Around the stator of a drone motor spins a set of 28 magnets, and this part holds them and closes their magnetic circuit behind them. Heights count from the motor's mounting face: the fixed base ends at 5.4 mm, the magnet set (54.34 mm outside, each magnet about 5.3 mm wide there) lies from 8.5 to 19.5 mm, and the bell's 54.34 mm spigot stands from 19.5 to 21.5 mm under a 57 mm shoulder, both cut by 5 mm air windows into 24 posts some 2 mm wide. Magnets and bell are glued in; the ring turns at up to 6,000 rpm with 0.7 N m, outdoors in dry weather, and 400 are needed a year.

A magnetic material is a must here, since aluminium would leave the flux no way back from one magnet to the next. Mild steel carries it well and cuts easily. The ring is turned and bored from tube in one chucking, so that the magnets run concentric with the bell.

Outside it is flush with the bell at 57 mm, and the bore is 54.4 mm, so the wall is 1.3 mm. Half of each magnet, some 2.6 mm, feeds its flux into that wall, which therefore works at about twice the density at the magnet's face. That is near what mild steel holds, so I wouldn't go thinner.

The ring runs from 6.0 to 21.5 mm: 0.6 mm clear of the fixed base, past the magnets, and up to the bell's shoulder. The bell end has 0.3 mm chamfers, which lead the spigot in. Bare steel would rust outdoors, so it is painted, with the bore masked for the glue. Once magnets and bell are in, the steel that is still bare in the bore, on the 2.5 mm below the magnets and between the bell's posts, is brushed with the same paint.

The part in build123d (millimetres):

```python
"""Flux ring. z = 0 lies 7 mm below the motor's mounting face."""

from build123d import *

MOTOR_D = 57
RING_BORE, RING_Z, RING_TOP = 54.4, 13, 28.5


def outline(points, plane=Plane.XY, radius=0):
    """A polygon, drawn anticlockwise, with rounded corners."""
    turn = sum(a[0] * b[1] - a[1] * b[0] for a, b in zip(points, [*points[1:], points[0]]))
    with BuildSketch(plane, mode=Mode.PRIVATE) as sketch:
        Polygon(*(points if turn > 0 else points[::-1]), align=None)
        if radius:
            fillet(sketch.vertices(), radius)
    return sketch.sketch


def turned(points, mode=Mode.ADD):
    """Revolves a profile of (radius, z) about z."""
    revolve(outline(points, Plane.XZ), Axis.Z, mode=mode)


with BuildPart() as part:
    turned([(RING_BORE / 2, RING_Z), (MOTOR_D / 2, RING_Z), (MOTOR_D / 2, RING_TOP - 0.3), (MOTOR_D / 2 - 0.3, RING_TOP),
            (RING_BORE / 2 + 0.3, RING_TOP), (RING_BORE / 2, RING_TOP - 0.3)])

result = part.part
```
